This central tube of an atmospheric dispersion corrector carries two glass cells, rings 39.92 mm across and 6.1 mm long, with a 0.5 mm film between them. They go in from the eyepiece end, and an M42 x 0.75 threaded disc 3.1 mm thick keeps them there. Measured from the film's middle, an M3 stud stands out of each cell 4 mm to either side; each sweeps 150 degrees, sharing 60, and its lever's 6 mm rubber washer presses on the outside, 23 mm from the axis.

Both ends take M42 x 0.75 spigots up to 5 mm long, their shoulders at most 35 mm apart. Round the telescope end turns a scale ring, 45 mm in bore and 5.7 mm wide, locked by a radial M3 screw 3 mm from the ring's telescope-side face. Loads are 30 N on a lever, 48.8 mm from the axis, and a 1 kg camera 90 mm behind the film. It works outdoors; we need 1,500 a year.

I turn it from 6061 tube, mill the slots and anodise it black. The bore is 40 mm, giving the cells 0.08 mm of play in bare metal and 0.045 mm once both are anodised. From shoulder to step it is 12.85 mm long against a stack of 12.7 mm, so the disc lands on the step and the cells stay free. Sockets 5.6 mm deep at the front and 5.2 mm over the disc take the spigots, and the length comes to 29 mm.

The slots are 3.4 mm wide for the M3 studs. Their ends are flat and parallel to the stud, so it stops along its side; a 30 N push puts 30 x 48.8 / 23 = 64 N there. No end mill leaves square corners, so the slots' corners have a 1.5 mm radius, from a 3 mm cutter, which still leaves 0.4 mm of flat for the stud. The camera's weight stresses the slotted wall by only a few MPa.

The ring's seat is 44.9 mm across and 6 mm long. A groove in it, 3 mm wide and 0.4 mm deep, takes the lock screw's tip, so burrs stay off the seat and the ring can't slide off. The thinnest radial wall, 0.95 mm, is where this groove overlaps the thread relief.

The part in CadQuery (millimetres):

```python
"""Body. z runs from the telescope end's face toward the eyepiece; the film's middle is at STACK_Z."""

from math import cos, radians, sin
import cadquery as cq

T2_D = 42
RELIEF_W = 1.2
RELIEF_FEMALE_D = 42.2
EDGE = 0.3
BORE_D = 40
END_PLAY = 0.15
CELL_L = 6.1
SLIP_T = 0.5
BODY_D, BODY_L = 46, 29
RING_BORE = 45
SEAT_D, SEAT_L = RING_BORE - 0.1, 6  # the scale ring's seat, H8/h8: 0.065 to 0.15 of play over the coats
TRACK_D, TRACK_W = SEAT_D - 0.8, 3  # the lock screw's tip runs in this groove: it spares the seat and keeps the ring on
SOCKET_L, SHOULDER_BORE, STEP_RELIEF_W = 5.6, 34, 1
SLOT_W, SLOT_PITCH, STACK_Z = 3.4, 8, 14.3  # STACK_Z: midway between the slots
SLOT_CORNER = 1.5  # from a 3 mm cutter; leaves 0.4 of flat for the stud
LEVER_GAP = 120  # degrees between the levers at their outer stops
OVERLAP = 60  # degrees that the slots share
TRAVEL = (360 - LEVER_GAP + OVERLAP) / 2
SLOT_Z = {side: STACK_Z - side * SLOT_PITCH / 2 for side in (1, -1)}  # 1: telescope side, -1: eyepiece side
SLOT_ANGLE = {side: side * (LEVER_GAP + TRAVEL) / 2 for side in (1, -1)}
STACK_L = 2 * CELL_L + SLIP_T + END_PLAY
SHOULDER_Z, STEP_Z = STACK_Z - STACK_L / 2, STACK_Z + STACK_L / 2
STUD_D = 3
RING_L = 5.7
RING_X = (SEAT_L - RING_L) / 2  # the ring and its lock screw lie behind the body's telescope-end face
LOCK_Z = 3
LOCK_X = RING_X + LOCK_Z


def slot_end(along, inset=-STUD_D / 2):
    """A point beside the stud's axis at one stop (along > 0) or the other, for a slot whose middle lies on +x."""
    half = radians(TRAVEL / 2)
    return inset / sin(half) + abs(along) * cos(half), along * sin(half)


body = (
    cq.Workplane("XY")
    .circle(SEAT_D / 2)
    .extrude(SEAT_L)
    .union(cq.Workplane("XY", origin=(0, 0, SEAT_L)).circle(BODY_D / 2).extrude(BODY_L - SEAT_L))
    .faces("<Z or >Z")
    .edges()
    .chamfer(EDGE)
)
for d, start, end in (
    (T2_D, 0, SOCKET_L - RELIEF_W),
    (RELIEF_FEMALE_D, SOCKET_L - RELIEF_W, SOCKET_L),
    (SHOULDER_BORE, SOCKET_L, SHOULDER_Z),
    (BORE_D, SHOULDER_Z, STEP_Z),
    (RELIEF_FEMALE_D, STEP_Z, STEP_Z + STEP_RELIEF_W),
    (T2_D, STEP_Z + STEP_RELIEF_W, BODY_L),
):
    body = body.cut(cq.Workplane("XY", origin=(0, 0, start)).circle(d / 2).extrude(end - start))

track = (
    cq.Workplane("XY", origin=(0, 0, LOCK_X))
    .circle(BODY_D / 2)
    .circle(TRACK_D / 2)
    .extrude(TRACK_W / 2, both=True)
)
body = body.cut(track)

for side in SLOT_Z:  # lever slots: the stud stops flat against each end
    slot = (
        cq.Workplane("XY", origin=(0, 0, SLOT_Z[side]))
        .polyline([slot_end(0), slot_end(-BODY_D), (BODY_D, 0), slot_end(BODY_D)])
        .close()
        .extrude(SLOT_W / 2, both=True)
        .rotate((0, 0, 0), (0, 0, 1), SLOT_ANGLE[side])
    )
    body = body.cut(slot)
body = body.edges("%LINE and #Z").fillet(SLOT_CORNER)  # only the slots' corners are straight and square to the axis

result = body
```
